- Fixes a slanting leg tube to a level 2 mm plate on a drone. Each leg has two: one stands on the battery tray, one hangs under the frame. One shape must serve both.
- Datum: the point where the leg's axis meets the plate's face.
- Leg: tube 16 mm outside, 16.5 degrees from square to the plate, with an M3 cross bolt 18 mm along it, in the plane of the lean.
- Plate: two M4 screws through it, 15 mm either side of the datum, on a line square to the lean.
- The leg may pass on through the plate.
- Worst landing: 510 N sideways at the plate and 395 N along the leg.
- The leg slides in by hand and must end up without play.
- Outdoor use in spray; 1,600 a year.

I put the slant into the collar, so that the leg stays a plain tube and the plate stays flat. The flange's face is cut at 16.5 degrees to the bore. Turned over, the same piece fits above the tray and below the frame.

The flange is 40 x 22 mm and 8 mm thick at its middle. The M4 threads run square to the slanted face and get about 8 mm of metal, two diameters.

The sleeve reaches 28 mm along the leg. Its bore is 16.15 mm, and a slit 16 mm deep lets the cross bolt close it. That bolt carries the 395 N in double shear with about 39 MPa.

6061 does for these loads. Sleeve, flange and bore are milled from below, the slanted face and its threads on an angle plate, and cross hole and slit last.

CAD program (CadQuery, mm):

```python
"""Leg collar. Holds a leg under the frame, or the tray on a leg. Its face is cut at the leg's splay."""

import math
import cadquery as cq

LEAD_IN = 0.5
SLIP = 0.15  # play of a drawn tube in its slit sleeve, which the cross bolts close
SLIT = 1.5
CROSS_HOLE = 3.2
LEG_D = 16
LEG_SPLAY = 16.5
FITTING_D, FITTING_FLATS = 20, 19
COLLAR_FLANGE, COLLAR_R, COLLAR_T, COLLAR_H, COLLAR_BOLT_Z, COLLAR_SCREW_X, COLLAR_SLIT_L = (40, 22), 6, 8, 28, 18, 15, 16


def sin(angle):
    return math.sin(math.radians(angle))


def cos(angle):
    return math.cos(math.radians(angle))


def flatted(d, flats):
    """A sleeve's section: round, with two flats for the cross bolt's head and nut."""
    return cq.Sketch().circle(d / 2).rect(d + 2, flats, mode="i")


normal = (0, sin(LEG_SPLAY), cos(LEG_SPLAY))
splayed = cq.Plane(origin=(0, 0, 0), xDir=(1, 0, 0), normal=normal)

flange = (
    cq.Workplane("XY", origin=(0, 0, -COLLAR_T))
    .rect(*COLLAR_FLANGE)
    .extrude(2 * COLLAR_T)
    .edges("|Z")
    .fillet(COLLAR_R)
    .cut(cq.Workplane(splayed).rect(60, 60).extrude(2 * COLLAR_T))
)
sleeve = (
    cq.Workplane("XY", origin=(0, 0, -COLLAR_H))
    .placeSketch(flatted(FITTING_D, FITTING_FLATS))
    .extrude(COLLAR_H - COLLAR_T)
)
bore = cq.Workplane("XY", origin=(0, 0, -COLLAR_H)).circle((LEG_D + SLIP) / 2).extrude(2 * COLLAR_H)
slit = cq.Workplane("XY", origin=(0, 0, -COLLAR_H)).box(2 * FITTING_D, SLIT, 2 * COLLAR_SLIT_L)
cross_hole = (
    cq.Workplane("XZ", origin=(0, 0, -COLLAR_BOLT_Z))
    .circle(CROSS_HOLE / 2)
    .extrude(FITTING_D, both=True)
)
screw_holes = (
    cq.Workplane(splayed)
    .pushPoints([(COLLAR_SCREW_X, 0), (-COLLAR_SCREW_X, 0)])
    .circle(4 / 2)
    .extrude(-2 * COLLAR_T)
)

result = (
    flange.union(sleeve)
    .cut(bore)
    .faces("<Z")
    .edges(cq.selectors.RadiusNthSelector(0))
    .chamfer(LEAD_IN)
    .cut(slit)
    .cut(cross_hole)
    .cut(screw_holes)
)
```
